The shoulder motor of a wall-mounted painting robot needs a cover against paint mist, water and knocks, to IP54, that one fitter can take off on site. It closes on a flat machined face square to the motor's axis. The face's outer edge is a taut line round two circles: 100 mm radius on the axis, and 52 mm radius centred 140 mm below and 42 mm behind it. Below and behind are said as if the robot stood upright on a floor; on the wall, below is toward the wall. The motor is 130 mm square with cut corners, 71 mm from the axis, and ends 120 mm out from the face. Its two plugs reach 87 mm below the axis, and their cables come through a window in the face about 140 mm below the axis. A 0.8 mm squeezed gasket lies between. Yearly need: 400.

The seat is pear-shaped because the cables enter beside the motor, so the cap follows it: one round lobe over the motor and a smaller one over the cable window. That is a deep, uneven cup, and at 400 a year a sand pattern in A356 costs far less than a die or a press tool.

The wall is 5 mm. The sides lean in from 100 mm radius at the rim to 89 mm near the top, which draws from the sand and still clears the motor's corners. The cap is 167 mm high, with a 20 mm bevel round the crown.

Four M6 screws hold it, three of them 93 mm from the axis and one at the end of the lower lobe. Their heads sit in scallops only 20 mm above the rim, so short screws do and a straight key reaches them. Because the walls lean away from the screws, each has a round boss beneath it. Only the rim, holes and head seats are machined.

The model, in FreeCAD:

```python
"""Shoulder cap. The motor's axis is z, outward from the cap's rim, which lies 0.8 mm off the machined face; x is up and y forward, with the robot upright."""

import math
import FreeCAD as App
import Part
from FreeCAD import Vector

DRAFT_ANGLE = 1.5
DRAFT = math.tan(math.radians(DRAFT_ANGLE))
STOCK = 3  # on cast faces that are machined
SPOT = 2  # depth of a spot face
CLEARANCE = 6.6  # for M6
HEAD = 10  # ISO 4762: across

# A cast cup with its rim on z = 0, held by screws that sit in scallops.
low = [(0, 0, 100), (-140, -42, 52)]
high = [(5, 5, 89), (-84, -30, 38)]
height = 167
edge = 20
wall = 5
points = [(93, 0), (0, 93), (0, -93), (-183, -55)]
head = 20
boss = 6.5  # radius at the foot of a boss under each head
scallop = HEAD / 2 + 1.5


def tangents(circles):
    """The direction of the outward normal along each straight of a taut outline."""
    return [math.degrees(math.atan2(b[1] - a[1], b[0] - a[0]) - math.acos((a[2] - b[2]) / math.dist(a[:2], b[:2])))
            for a, b in zip(circles, circles[1:] + circles[:1])]


def outline(circles, inset=0, z=0):
    """A taut line at height z round circles (x, y, r), which are listed anticlockwise."""
    circles = [(x, y, r - inset) for x, y, r in circles]

    def rim(c, angle):
        angle = math.radians(angle)
        return Vector(c[0] + c[2] * math.cos(angle), c[1] + c[2] * math.sin(angle), z)

    normals, edges = tangents(circles), []
    for k, c in enumerate(circles):
        a, b = normals[k - 1], normals[k]
        edges.append(Part.Arc(rim(c, a), rim(c, a + (b - a) % 360 / 2), rim(c, b)).toShape())
        edges.append(Part.LineSegment(rim(c, b), rim(circles[(k + 1) % len(circles)], b)).toShape())
    return Part.Wire(edges)


def cover_shape(inset):
    """The outside of the cover, or with an inset its inside.

    Walls that lean in, a broad bevel with soft edges, and a flat roof."""
    bevel = edge - 0.6 * inset
    steps = [(inset + bevel + 3, 0), (inset + bevel - 2, 2), (inset + 2, bevel - 8), (inset, bevel - 3)]
    sections = [outline(low, inset, -STOCK)]
    for drop, narrower in steps:
        sections.append(outline(high, inset + narrower, height - drop).toNurbs().Wires[0])
    return Part.makeLoft(sections, True, True)


def cover_bosses(r, z0, z1):
    """Upright bars at the screws that reach out through the wall."""
    rim, bars = outline(low), []
    for x, y in points:
        at = Vector(x, y, 0)
        nearest = rim.distToShape(Part.Vertex(at))[1][0][0]
        out = at + (nearest - at).normalize() * 25
        circles = [(x, y, r), (out.x, out.y, r + 5)]
        bars.append(Part.makeLoft([outline(circles, 0, z0), outline(circles, -(z1 - z0) * DRAFT, z1)], True, True))
    return bars


def cover_body():
    body = cover_shape(0)
    for bar in cover_bosses(scallop, head + 1.6, height + 5):
        body = body.cut(bar)
    # its walls lean in, so the bosses stand out of them
    h = head + 1.6 + STOCK
    feet = [Part.makeCone(boss, boss - h * DRAFT, h, Vector(x, y, -STOCK)) for x, y in points]
    return body.multiFuse(feet).removeSplitter()


def cover_room():
    room = cover_shape(wall)
    for bar in cover_bosses(scallop + wall, -STOCK - 1, height + 5):
        room = room.cut(bar)
    return room


piece = cover_body().cut(cover_room())
piece = piece.common(Part.makeBox(400, 300, 200, Vector(-250, -150, 0)))
for x, y in points:
    piece = piece.cut(Part.makeCylinder((HEAD + 0.6) / 2, SPOT, Vector(x, y, head)))
    piece = piece.cut(Part.makeCylinder(CLEARANCE / 2, head, Vector(x, y, 0)))

result = piece
Part.show(result)
```
